- Desktop of a physician's console. A 3 mm plastic skin goes on top.
- Datum: the console's middle (x) and the screens' front (y, positive to the rear).
- Two 4.76 mm steel bearers carry it. 4.8 × 22 mm tapping screws come up through them at (±432, −330), (±380, −150), (±480, −150), (±300, −10) and (±300, 110).
- M8 cap heads, 8 mm high, stand up from the bearers at (±432, −268) and (±432, −212).
- Masts fill x ±187 to ±253 from y 90; a pedestal fills the space between them from y 72.
- A joystick on the pedestal passes through the desk's level. Keep open ±150 mm back from y −270, and ±100 mm as far as y −350 for the hand.
- M5 or 4.8 mm screws hold a wrist rail, three posts and a screen stand from below: the rail at (±100, −440) and (±366, −498), the posts at (358, 76) and (±528, 48), the stand at (−422.8, 36.1), (−448.0, −54.8) and (−352.1, −26.4).
- Forearms: 200 N at the middle of the front edge.
- 20 a year, wiped daily.

A board with a complicated outline, 20 times a year: a router cuts it from 25 mm MDF without any tool of its own. Paint seals it, and the edges are rounded by 10 mm, because paint fails first on sharp corners. MDF swells if water gets through, which is the price of a cheap board.

The joystick splits the desk almost in two. I leave a bridge across the front, so that the forearms have support and both sides stay one piece. At the middle it is 90 mm deep. Over 800 mm between the bearers, 200 N gives 40 N m, and with the rounded edges taken off the section, 40,000 / 8,630 = 4.6 MPa, roughly a fifth of what MDF bears. It will give a few millimetres, and the wrist rail stiffens it.

Pockets 18 mm wide and 10 mm deep swallow the M8 heads, so the board lies flat on its bearers. The tapping screws get blind pilot holes, 18 mm deep, and don't mark the top.

The model, in CadQuery:

```python
"""Desk."""

import math
import cadquery as cq

SIDES = (-1, 1)
CLEAR = {2: 2.4, 2.5: 2.9, 3: 3.4, 4: 4.5, 5: 5.5, 6: 6.6, 8: 9, 10: 11, 12: 13}


def mirrored(half):
    """A whole outline from its half on the positive side."""
    return [*half, *((-x, y, radius) for x, y, radius in half[::-1] if x)]


def contour(corners):
    """A polygon with rounded corners (x, y, radius)."""
    outline = cq.Workplane("XY")
    for i, (x, y, radius) in enumerate(corners):
        p = cq.Vector(x, y)
        before, after = corners[i - 1], corners[(i + 1) % len(corners)]
        u = (cq.Vector(*before[:2]) - p).normalized()
        v = (cq.Vector(*after[:2]) - p).normalized()
        half = u.getAngle(v) / 2
        start = p + u * (radius / math.tan(half))
        middle = p + (u + v).normalized() * (radius / math.sin(half) - radius)
        end = p + v * (radius / math.tan(half))
        outline = outline.lineTo(start.x, start.y) if i else outline.moveTo(start.x, start.y)
        outline = outline.threePointArc((middle.x, middle.y), (end.x, end.y))
    return outline.close()


COLUMN_AT = (432, -240)
COLUMN_PORTS = (-28, 28)
DESK_CORE = 25
DESK_PLAN = mirrored([(0, -452, 900), (432, -557, 85), (580, -250, 700), (600, 105, 150), (259, 158, 14), (259, 84, 12), (192, 84, 14), (207, -58, 80), (134, -388, 40)])
DESK_SCREWS = [(432, -330), (380, -150), (480, -150), (300, -10), (300, 110)]
DESK_POSTS = [(358, 76), (528, 48)]
WRIST_RAIL_SCREWS = [(100, -440), (366, -498)]
TOUCH_SCREWS = [(0, 45), (-50, -35), (50, -35)]
TOUCH_PLACE = cq.Location((-410, -7, 0), (0, 0, 16.5))


def both_sides(spots):
    return [(side * x, y) for x, y in spots for side in SIDES]


def port_spots(centre):
    return both_sides([(centre[0], centre[1] + y) for y in COLUMN_PORTS])


def desk_posts():
    return [*DESK_POSTS, (-DESK_POSTS[1][0], DESK_POSTS[1][1])]


def touch_spots():
    return [(TOUCH_PLACE * cq.Location((x, y, 0))).toTuple()[0][:2] for x, y in TOUCH_SCREWS]


def blind(spots, d, depth):
    """Holes up from the underside that end in the drill's point."""
    hole = (
        cq.Workplane("XZ")
        .polyline([(0, 0), (d / 2, 0), (d / 2, depth), (0, depth + 0.3 * d)])
        .close()
        .revolve(360, (0, 0), (0, 1))
        .val()
    )
    return cq.Workplane("XY").pushPoints(spots).eachpoint(lambda place: hole.moved(place))


desk = (
    contour(DESK_PLAN)
    .extrude(DESK_CORE)
    .faces("|Z")
    .edges()
    .fillet(10)
)
through_holes = (
    cq.Workplane("XY")
    .pushPoints(both_sides(WRIST_RAIL_SCREWS) + desk_posts() + touch_spots())
    .circle(CLEAR[5] / 2)
    .extrude(DESK_CORE)
)
ports = cq.Workplane("XY").pushPoints(port_spots(COLUMN_AT)).circle(18 / 2).extrude(10)

result = desk.cut(through_holes).cut(ports).cut(blind(both_sides(DESK_SCREWS), 3.4, 18))
```
